A fork truck's lifting mast is bolted to its chassis through a stiff part on the back of each upright. Distances d run rearward from the upright's back face; z is height above the floor.

- Weld to the upright: 45 mm wide, from z 75 up.
- Chassis bulkhead at d 204.5 takes the mast's push between z 200 and 250.
- Pin, 25 mm, at d 49.5, z 695, held by the chassis. Tilting load: 11 kN on the pin, 11 kN opposite at the bulkhead.
- Chassis plate alongside, clamped by M16 at d 49.5, z 320, 470, 620, 770.
- Chain anchor plate on top at z 1150: M12 at d 27.5 and 62.5, pulled up with 6.6 kN.
- Sensor: M6 at d 26.5, z 387 and 433.
- Room: 25 mm thick. The sensor stands 20 mm off the plate's inner face, and the moving mast passes it 5 mm away.
- Needed: 120 yearly, indoor use.

Tilt is taken by two opposed forces, one at a foot and one at a pin 470 mm above it. So the plate is an L: an 80 mm wide blade along the upright, with a heel 50 mm high that reaches back to the bulkhead. The heel sees 11 kN on 50 x 25 mm, only 9 MPa. A 20 mm radius eases the corner between heel and blade.

The plate is 25 mm S355, laser-cut. That thickness gives the M16 bolts full threads and leaves 6.5 mm of steel on each side of the M12 threads in the top edge.

Welding it along the upright will pull it, so the threads are cut and the 25 mm pin hole is reamed afterwards. The sensor needs its two M6 threads on one side only, but both plates get them, so there is one part to stock.

CAD program (CadQuery, mm):

```python
"""Mast spine. z is height above the floor; y runs forward, with the upright's back face at y 1394.5, so d = 1394.5 - y."""

import cadquery as cq
from math import radians, tan

PITCH = {3: 0.5, 4: 0.7, 5: 0.8, 6: 1, 8: 1.25, 10: 1.5, 12: 1.75, 16: 2, 22: 1.5}
FRONT_Y = 1190
WEB_T = 25
FORK_LOW = 50
FORK_NOW = 330
RAISED = (FORK_NOW - FORK_LOW) / 2
ROLLER_TRACK = 79
CHANNEL_WALL = 16
CHANNEL_W = ROLLER_TRACK + 2 * CHANNEL_WALL
MAST_Y = 1450
MAST_BACK = MAST_Y - CHANNEL_W / 2
TIE_T = 20
LOW_TIE_Z = 260
SPINE_Z, SPINE_W, SPINE_BOLTS = (200, 1150), 80, [(1345, z) for z in (320, 470, 620, 770)]
MAST_PIN = (SPINE_BOLTS[0][0], 695)
PIN_D = 25
HEEL_H = 50
ANCHOR_BOLT_Y = [1332, 1367]
MAST_SWITCH = (1368, LOW_TIE_Z + TIE_T / 2 + RAISED)
MAST_SWITCH_PITCH = 46
SIDES = (-1, 1)


def tapped(d, depth):
    """Blind threads: the core hole runs three pitches deeper and ends in the drill's point."""
    core, deep = (d - PITCH[d]) / 2, depth + 3 * PITCH[d]
    return (
        cq.Workplane("XZ")
        .polyline([(0, 0), (d / 2, 0), (d / 2, -depth), (core, -depth), (core, -deep), (0, -deep - core * tan(radians(31)))])
        .close()
        .revolve(360, (0, 0, 0), (0, 1, 0))
    )


def mast_switch_screws():
    return [(MAST_SWITCH[0], MAST_SWITCH[1] + s * MAST_SWITCH_PITCH / 2) for s in SIDES]


def make_mast_spine():
    """Its heel bears on the front bulkhead; the left one carries the mast switch."""
    back, (low, high) = MAST_BACK - SPINE_W, SPINE_Z
    spine = (
        cq.Workplane("YZ")
        .polyline([(FRONT_Y, low), (MAST_BACK, low), (MAST_BACK, high), (back, high), (back, low + HEEL_H), (FRONT_Y, low + HEEL_H)])
        .close()
        .pushPoints(SPINE_BOLTS).circle(16 / 2)
        .pushPoints([MAST_PIN]).circle(PIN_D / 2)
        .pushPoints(mast_switch_screws()).circle(6 / 2)
        .extrude(WEB_T / 2, both=True)
        .edges("|X")
        .edges(cq.selectors.NearestToPointSelector((0, back, low + HEEL_H)))
        .fillet(20)
    )
    for y in ANCHOR_BOLT_Y:
        spine = spine.cut(tapped(12, 24).translate((0, y, high)))
    return spine


result = make_mast_spine()
```
